Two air ducts in a server run side by side with memory between them. The space above that memory must be shut to the fans' air, and the memory itself kept under a low roof. Datum (mm): x across, y back from the fan wall, z up from the board.

1. The ducts' walls face each other at x = 83.25 and 150.75, back to y = 176. Each has 4 mm holes at y = 85 and 165, z = 31.
2. A front wall joins them along the line (83, 35) to (151, 17), up to z = 43 only.
3. A bridge lies ahead of that line, with its underside at z = 74.5. The opening between it and the front wall is to be closed.
4. Modules fill x = 88 to 146, y = 38 to 172, and are 33 high. Air enters below the front wall and leaves at the rear.
5. 20,000 a year, UL 94 V-0, in 60 °C air at up to 200 Pa.

Roof and closure can be one piece if the closure folds up from the roof's front edge while the side flanges fold down. I cut it from 0.5 mm V-0 polycarbonate film in one die stroke and fold it warm.

The roof's underside is at z = 36.75, 3.75 mm above the modules, so little air slips over them. It runs back to y = 176 and is open there.

The baffle rises against the back of the front wall, which it overlaps by about 5 mm, and goes on up to the bridge. At full pressure it carries 69 × 37 mm × 200 Pa = 0.5 N. A flange at its top turns forward under the bridge and is welded there, so the baffle is held at both top and bottom.

The side flanges lie against the duct walls. All three flanges are 12 mm wide. Holes of 4 mm in the side flanges match those in the walls, so jig pins set the height before welding.

The part in CadQuery (millimetres):

```python
"""Centre cover. The roof over the centre memory bank, and the baffle that shuts the room between it and the bridge."""

from math import hypot, sqrt
import cadquery as cq

FILM = 0.5
FOLD_R = FILM  # inside; heat-set over a form in place of a scored crease, which no die here makes
CORNER_R = 0.8  # on the corners that no fold touches
RELIEF = 3  # beside a fold that ends at a corner
LAP = 12  # width of the welded flanges
INDEX_D, INDEX_YS = 4, (85, 165)  # index holes for the pins of the welding jigs
LENGTH, HEIGHT = 176, 75
TUNNEL_W, CENTRE_W = 83, 68
X1 = TUNNEL_W
X2 = TUNNEL_W + CENTRE_W
DECK_Z = HEIGHT - FILM / 2
LAP_Z = DECK_Z - FILM
BRIDGE_LEFT_Y, BRIDGE_RIGHT_Y = 35, 17
COVER_Z = 37

FOLD_OUT = FOLD_R + FILM  # outside radius of a fold
radius = FOLD_R + FILM / 2  # to the middle of the film
FRONT_DY = BRIDGE_RIGHT_Y - BRIDGE_LEFT_Y
FRONT_L = hypot(CENTRE_W, FRONT_DY)
FRONT = cq.Plane(origin=(X1, BRIDGE_LEFT_Y, 0), xDir=(CENTRE_W, FRONT_DY, 0), normal=(FRONT_DY, -CENTRE_W, 0))


def crossing(x, back):
    """Where a line that lies behind the front passes x, seen from above."""
    return x, BRIDGE_LEFT_Y + ((x - X1) * FRONT_DY + back * FRONT_L) / CENTRE_W


def section(along):
    """A section across the baffle, with x into the back of it and y up."""
    return cq.Workplane(
        cq.Plane(origin=FRONT.toWorldCoords((along, 0, -FILM)), xDir=-FRONT.zDir, normal=FRONT.xDir)
    )


def channel(x1, x2, top, fold_r):
    """A block under a level top, with round folds along both sides."""
    bottom = COVER_Z - LAP
    return (
        cq.Workplane("XY", origin=(x1, 0, bottom))
        .box(x2 - x1, LENGTH, top - bottom, centered=False)
        .edges("|Y and >Z")
        .fillet(fold_r)
    )


left, right = X1 + FILM, X2 - FILM
half = FILM / 2

# The roof and the laps that hang from it along the tunnel walls
cover = channel(left - half, right + half, COVER_Z + half, FOLD_OUT).cut(
    channel(left + half, right - half, COVER_Z - half, FOLD_R)
)
front_left = crossing(left + radius, FILM + radius)
front_right = crossing(right - radius, FILM + radius)
outline = (
    cq.Workplane("XY")
    .polyline([
        (X1, BRIDGE_LEFT_Y + RELIEF),
        (left + radius, BRIDGE_LEFT_Y + RELIEF),
        front_left,
        front_right,
        (right - radius, BRIDGE_RIGHT_Y + RELIEF),
        (X2, BRIDGE_RIGHT_Y + RELIEF),
        (X2, LENGTH),
        (X1, LENGTH),
    ])
    .close()
    .extrude(HEIGHT)
)
cover = cover.intersect(outline).edges("|X and <Z").fillet(CORNER_R)

# Index holes through the laps; they set the cover's height
pins = (
    cq.Workplane("YZ")
    .pushPoints([(y, COVER_Z - LAP / 2) for y in INDEX_YS])
    .circle(INDEX_D / 2)
    .extrude(X2 + FILM)
)
cover = cover.cut(pins)

# The baffle and the lap under the bridge
start, end = FILM, FRONT_L - 2 * FILM
baffle = (
    section(start)
    .moveTo(half, COVER_Z + radius)
    .lineTo(half, LAP_Z - radius)
    .tangentArcPoint((-radius, LAP_Z + half), relative=False)
    .lineTo(-LAP, LAP_Z + half)
    .lineTo(-LAP, LAP_Z - half)
    .lineTo(-radius, LAP_Z - half)
    .tangentArcPoint((-half, LAP_Z - radius), relative=False)
    .lineTo(-half, COVER_Z + radius)
    .close()
    .extrude(end - start)
    .edges("|Z")
    .filter(lambda e: e.Length() < 2 * FILM)
    .fillet(CORNER_R)
)

# The fold between the roof and the baffle, as long as the front edge of the roof
fold_start = FRONT.toLocalCoords(cq.Vector(*front_left, 0)).x
fold_end = FRONT.toLocalCoords(cq.Vector(*front_right, 0)).x
k = sqrt(0.5)
fold = (
    section(fold_start)
    .center(radius, COVER_Z + radius)
    .moveTo(-FOLD_OUT, 0)
    .threePointArc((-FOLD_OUT * k, -FOLD_OUT * k), (0, -FOLD_OUT))
    .lineTo(0, -FOLD_R)
    .threePointArc((-FOLD_R * k, -FOLD_R * k), (-FOLD_R, 0))
    .close()
    .extrude(fold_end - fold_start)
)

result = cover.union(fold).union(baffle)
```
